- A grey accent panel in the middle of a robot's black chest.
- It sits in a recess of the chest cover, 96.6 mm wide and 36.6 high, with a flat floor.
- Datum: the middle of that floor. The floor has holes for two 2.9 mm tapping screws at 30 mm left and right; the screws come from behind, and 6.5 mm of each stands out of the floor.
- The chest's surface lies about 4 mm in front of the floor.
- No screw may show from the front.
- It carries no load but a visitor's hand, and has no sharp tip at its lower edge.
- 50 a year, indoors.

As a piece of its own the panel is painted grey before it goes in, and the black chest needs no masking. Fifty a year call for no mould, so it is printed in PA12.

It measures 96 x 36 mm, which leaves 0.3 mm all round for paint and for the spread of two printed pieces.

The front slopes. It is 5 mm thick at the top, just proud of the chest, and grows to 12 mm near the bottom, where a bevel takes it back to 7 mm and blunts the lower edge.

The slope also makes room for the screws. At mid-height the panel is 9 mm thick. The blind holes are 8 mm deep, 1.5 mm more than the screws need, and leave 0.8 mm of skin in front at their upper rim, where it is thinnest.

The part in CadQuery (millimetres):

```python
"""Chest insert. The origin is the robot's: the middle of the recess's floor lies at (0, -90, 1331), z points up and the front looks to -y."""

import cadquery as cq

INSERT, INSERT_Z, INSERT_FRONT = (96, 36), 1331, -102
d, length, grip = 2.9, 9.5, 3  # tapping screws


def about(half, middle=0):
    return middle - half, middle + half


low, high = about(INSERT[1] / 2, INSERT_Z)
result = (
    cq.Workplane("YZ")
    .polyline([
        (INSERT_FRONT + 12, low),
        (INSERT_FRONT + 12, high),
        (INSERT_FRONT + 7, high),
        (INSERT_FRONT, low + 5),
        (INSERT_FRONT + 5, low),
    ])
    .close()
    .extrude(INSERT[0] / 2, both=True)
    .copyWorkplane(cq.Workplane("ZX", origin=(0, INSERT_FRONT + 12, INSERT_Z)))
    .pushPoints([(0, x) for x in (-30, 30)])
    .hole(0.8 * d, length - grip + 1.5)
)
```
